A rotor that turns at 8000 rpm needs a place at each end where metal can be drilled away for balance, without touching core or magnets. Allow for 1 g mm of unbalance at each end.

The ring slides along a 12.02 mm shaft seat, which has a light straight knurl to hold the laminated core, and lies against the core's end. On one side of the rotor, a 15 mm shaft collar covers its inner part. The magnets end 0.25 mm short of the core's end face, with their crowns on 24.6 mm diameter. A glass band of 25.2 mm outside is wound over magnets and rings together, and is glued to them. The ring must not short-circuit the magnets' flux from pole to pole. We need 24,000 a year.

Magnetic steel here would bridge the magnets' ends, so the ring is brass C260, which carries no flux. A flat washer shape can be blanked from strip in one stroke.

It is 2 mm thick. At a radius of 9.75 mm, 1 g mm takes 0.10 g, or 12 mm³ of brass: one flat-bottomed 3 mm hole, 1.7 mm deep. The face between the 15 mm collar and the rim is 4.5 mm wide and has room for it.

The bore is 12.2 mm, so the ring slips over the shaft seat without a press. The outside is 24 mm, just below the magnets' crowns, which leaves the band 0.6 mm of thickness over the ring. Pressed against the core, the ring stays 0.25 mm clear of the brittle magnets.

CAD program (CadQuery, mm):

```python
"""Balance ring."""

import cadquery as cq

CORE_BORE = 12
BALANCE_D, BALANCE_BORE, BALANCE_T = 24, CORE_BORE + 0.2, 2  # the rings slip over the knurl, and bear on the core, not on the magnets

result = cq.Workplane("XY").circle(BALANCE_D / 2).circle(BALANCE_BORE / 2).extrude(BALANCE_T)
```
